We need the stem between hinge and handle head on a walk-along pallet truck. It also houses a gas spring and the head's leads, which a fitter must be able to reach.

Heights are above the hinge axis, handle upright.
- Foot: a steel barrel, 80 in diameter and 99 long, lying across on the axis.
- Head: its plastic spigot is 69.9 wide, reaches 26.8 behind the axis (26.4 at its sides, where the rear corners are chamfered by 2) and goes 26 deep into the stem. The head's shoulder rests at 184. Two 4.2 tapping screws a side sit at 170, 11 ahead of and 15 behind the axis.
- Gas spring, 18 in diameter: its upper eye turns on an 8 mm cross pin at 140, 3 behind the axis, with 450 N.
- The head is 78 wide; don't stand out beyond it.

Load: 400 N pulled at 300. Indoor use, 200 a year.

A square tube would be stiffer, but nobody could fit the spring or leads inside it. I fold a channel from 3 mm S235, open to the front, and close it with a thin screwed cover. The cover's M3 screws go into two 4 mm tabs, separate pieces welded between the side walls at 67 and 162 after folding.

Outside it is 76 wide, so the inside is 70 and takes the spigot closely, and it stays within the head's 78. At the barrel the pull gives about 106 N m. Only the side walls touch it, over 45 mm each: 2.0 cm³ and 53 MPa. So 3 mm is chosen for welding and for the pin's bearing.

The lower end is cut to an 80 mm round, so the side walls sit on the barrel as a saddle and are welded along it. The top ends square at 184, where the head's shoulder rests.

The pin's holes, just under 8 mm, grip it in both walls. Four 4.6 holes pass the head's screws. All are laser cut in the flat before two bends, and the pin's are then reamed to size.

The part in CadQuery (millimetres):

```python
"""Tiller arm."""

import cadquery as cq

HINGE_Z = 630
KNUCKLE_D = 80
ARM_W = 76
ARM_D = 60
ARM_Z = (663, 814)
GAS_EYES = ((-15, -12), (3, 140))
TIGHT = 0.02

SHEET = 3
BEND_R = 3  # inside radius

ARM_TOP, ARM_SCREWS = ARM_Z[1] - HINGE_Z, [(-11, -14), (15, -14)]

w, d = ARM_W / 2, ARM_D / 2
length = ARM_Z[1] - ARM_Z[0]
base = cq.Workplane("XY", origin=(0, 2 - d, ARM_Z[0] - HINGE_Z))

# The folded channel, open towards -Y
inside = (
    base.box(2 * (w - SHEET), 2 * d - 2 - SHEET, length, centered=(True, False, False))
    .edges("|Z and >Y")
    .fillet(BEND_R)
)
channel = (
    base.box(2 * w, 2 * d - 2, length, centered=(True, False, False))
    .edges("|Z and >Y")
    .fillet(BEND_R + SHEET)
    .cut(inside)
)

# Holes across both cheeks
side = cq.Workplane("YZ")
knuckle = side.circle(KNUCKLE_D / 2).extrude(ARM_W, both=True)
gas_eye = side.pushPoints([GAS_EYES[1]]).circle((8 - TIGHT) / 2).extrude(ARM_W, both=True)
screws = (
    side.pushPoints([(y, z + ARM_TOP) for y, z in ARM_SCREWS])
    .circle(4.6 / 2)
    .extrude(ARM_W, both=True)
)

result = channel.cut(knuckle).cut(gas_eye).cut(screws)
```
